- The lid of a small racing quadcopter's cage. It closes over the electronics and clamps the upper ends of the four arms.
- Taken from the craft's centre, with y toward the tail, it meets:
  - four posts at (±13, ±17), tapped M2, with 5 mm screws from above;
  - four arms of 1.6 mm sheet on the 45 degree diagonals, with tabs from 15.5 to 19.2 mm out;
  - two upright 1 mm sheets at y = ±17.2, with tabs 5.4 mm wide at x = ±4.6, which only need locating.
- It must lift straight off for repairs, between propeller blades that start 24 mm to each side of the centre line once they are turned fore and aft, and past antenna wires above it that come forward to y = 20.35.
- Worst load: a 20 N sideways knock on an arm, 40 mm from the centre.
- Every gram costs flight time.
- 10,000 a year, for dry use.

Nothing is fixed to this plate except by the four post screws, so removing them opens the cage. It is 32 mm wide, well inside the 48 mm between the blades once they are turned fore and aft; at other angles they lie over the lid and block it. Its tail edge at y = 20.2 just passes the antenna wires.

I rout it from 1.6 mm glass-epoxy. The sheet is tough in a crash, and 3.4 mm of screw remains for the posts' threads.

An arm that is knocked sideways twists its tab in the slot. I therefore keep slot play to 0.15 mm on the sheet's thickness, and leave diagonal webs, about 1.9 mm wide at their narrowest, that cross at the centre and run toward the four slots. The material between them does little, so four triangular windows remove it. Two cross slots of 19 x 3.4 mm and three windows in the nose save more.

The slots for the upright sheets are 1.15 mm wide and locate their tabs without gripping, so the lid drops on over all the tabs together. All inside corners are at least 0.55 mm in radius, for a 1 mm bit.

The model, in CadQuery:

```python
"""Top plate."""

import cadquery as cq
from math import sqrt

SHEET = 1.6
POST_X, POST_Y = 13, 17
SCREW_HOLE = 2.2
CORNER_R = 0.55                     # inside corners, a little over the router bit's radius
TAB_PLAY = 0.15                     # over the sheet's measured thickness
NOSE_Y, NOSE_X = 25.2, 9
SHOULDER_X, WAIST_X, WAIST_Y = 16, 11.2, 7.2
TAIL_Y = 20.2
NOSE_WINDOW_Y, NOSE_WINDOW_H = 21.3, 3.6
NOSE_WINDOWS = ((-6.2, 5.8), (0, 3.4), (6.2, 5.8))      # middle, width
CROSS_SLOT_Y, CROSS_SLOT_L, CROSS_SLOT_W = 12.6, 19, 3.4
WEB = 2.6                           # nominal, of the cross between the triangular windows; it narrows outward to about 1.9
SIDE_WINDOW_X, END_WINDOW_Y, APEX = 8.7, 9.4, WEB / sqrt(2)
ROOT_R, TAB_L = 15.5, 3.7           # the arms' tabs: distance from the centre, and length
BULKHEAD_Y = 17.2
BULKHEAD_T = 1
BULKHEAD_TAB_X, BULKHEAD_TAB_W = 4.6, 5.4
SIDES = (1, -1)


def rounded(corners):
    """A shape of the sheet's thickness through corners (x, y, radius)."""
    shape = cq.Workplane("XY").polyline([corner[:2] for corner in corners]).close().extrude(SHEET)
    for x, y, radius in corners:
        if radius:
            shape = shape.edges(cq.selectors.NearestToPointSelector((x, y, SHEET / 2))).fillet(radius)
    return shape


def both_sides(corners):
    """The corners of a right half, followed by those of the left."""
    return [*corners, *((-x, y, radius) for x, y, radius in reversed(corners))]


def rounded_rect(length, width, radius):
    """A rectangle with rounded corners."""
    return cq.Sketch().rect(length, width).vertices().fillet(radius)


def plate_outline(window_y=END_WINDOW_Y):
    """Outline, screw holes, slots for the tabs and end windows."""
    clip = SHOULDER_X - NOSE_X
    flare_y = WAIST_Y + SHOULDER_X - WAIST_X
    reach = window_y - APEX
    plate = (
        rounded(both_sides([(NOSE_X, -NOSE_Y, 3), (SHOULDER_X, clip - NOSE_Y, 4), (SHOULDER_X, -flare_y, 3), (WAIST_X, -WAIST_Y, 4),
                            (WAIST_X, WAIST_Y, 4), (SHOULDER_X, flare_y, 3), (SHOULDER_X, TAIL_Y, 3.5)]))
        .rarray(2 * POST_X, 2 * POST_Y, 2, 2)
        .circle(SCREW_HOLE / 2)
        .cutBlind(SHEET)
        .polarArray(ROOT_R + TAB_L / 2, 45, 360, 4)
        .placeSketch(rounded_rect(TAB_L + 0.75, SHEET + TAB_PLAY, CORNER_R))
        .cutBlind(SHEET)
        .rarray(2 * BULKHEAD_TAB_X, 2 * BULKHEAD_Y, 2, 2)
        .slot2D(BULKHEAD_TAB_W + 0.8, BULKHEAD_T + TAB_PLAY)
        .cutBlind(SHEET)
    )
    for side in SIDES:
        plate = plate.cut(rounded([(0, side * (APEX + 0.8), 1.5), (reach, side * window_y, 0.8), (-reach, side * window_y, 0.8)]))
    return plate


reach = SIDE_WINDOW_X - APEX + 1.5
plate = (
    plate_outline()
    .pushPoints([(0, side * CROSS_SLOT_Y) for side in SIDES])
    .slot2D(CROSS_SLOT_L, CROSS_SLOT_W)
    .cutBlind(SHEET)
)
for x, width in NOSE_WINDOWS:
    plate = (
        plate.pushPoints([(x, -NOSE_WINDOW_Y)])
        .placeSketch(rounded_rect(width, NOSE_WINDOW_H, 1.1))
        .cutBlind(SHEET)
    )
for side in SIDES:
    plate = plate.cut(rounded([(side * APEX, 0, 1.5), (side * SIDE_WINDOW_X, -reach, 0.8), (side * SIDE_WINDOW_X, reach, 0.8)]))

result = plate
```
